Inside each 10 kV bushing a live 12 mm brass stem runs down through a porcelain and past the earthed steel cover. We need a part round that stem which keeps it central and adds insulation where it passes the steel.

Measure downward from the underside of the stem's collar, which is 20 mm square. The porcelain's 30 mm bore surrounds the stem down to 298 mm. The cover's steel lies from 213 to 221 mm, outside the porcelain. An M12 nut on the stem, with its upper face at 314.2 mm, holds your part in place.

The porcelain fills with oil from below, under vacuum, and no air may stay in it. The oil can reach 100 °C. The bushing is tested with a 75 kV impulse and with 35 kV for one minute. Each transformer has three bushings, so we need 900 parts a year.

A long, straight insulator for hot oil is best wound: resin paper on a mandrel, cured and cut to length. It has no joint anywhere along the stem, so none lies opposite the cover.

The bore is 12.5 mm, which slides over the 12 mm stem with 0.25 mm a side. The outside is 26 mm. That puts 6.75 mm of solid insulation round the stem and leaves 2 mm all round to the porcelain, so oil can rise and air can leave. A tube that filled the 30 mm bore would shut that way. With this play the tube keeps the stem within 2.25 mm of the bore's middle, not closer.

With plain ends, collar and nut would shut the 0.25 mm gap round the stem, and about 3 ml of air could stay in it. Each end therefore has a saw cut 2 mm wide and 2 mm deep, right across the tube, so that oil enters at the nut and air leaves under the collar. Both cuts lie more than 90 mm from the cover's steel.

At 314.2 mm it fills the whole length between collar and nut. It therefore cannot slide away from the cover, and it stands 16 mm out of the porcelain's lower end. The nut, 18 mm across flats, lies wholly within the tube's outside and bears on its end on both sides of the cut.

The insulation is to be proved in the impulse and one-minute tests.

The model, in CadQuery:

```python
"""HV stem tube. Wound paper between collar and nut: it centres the stem and insulates it where it passes the cover.

z = 0 is the end on the nut, and z rises to the collar's underside. HV_SHOULDER and HV_LUG_Z are heights from the cover's top:
those of the collar's upper face and the nut's lower face.
"""

import cadquery as cq

HV_SHOULDER = 225
HV_LUG_Z = -112
HV_STEM_D = 12
HV_COLLAR_H = 12
HV_TUBE_D = 26
STEM_PLAY = 0.5
VENT_CUT = 2  # width and depth of the saw cut across each end: oil enters at the nut, and air leaves under the collar
NUT_H = {4: 3.2, 6: 5.2, 8: 6.8, 10: 8.4, 12: 10.8, 16: 14.8, 20: 18}
outer = HV_TUBE_D
inner = HV_STEM_D + STEM_PLAY
height = HV_SHOULDER - HV_COLLAR_H - HV_LUG_Z - NUT_H[HV_STEM_D]

result = (
    cq.Workplane("XY").circle(outer / 2).circle(inner / 2).extrude(height)
    .faces("<Z").workplane().rect(2 * outer, VENT_CUT).cutBlind(-VENT_CUT)
    .faces(">Z").workplane().rect(2 * outer, VENT_CUT).cutBlind(-VENT_CUT)
)
```
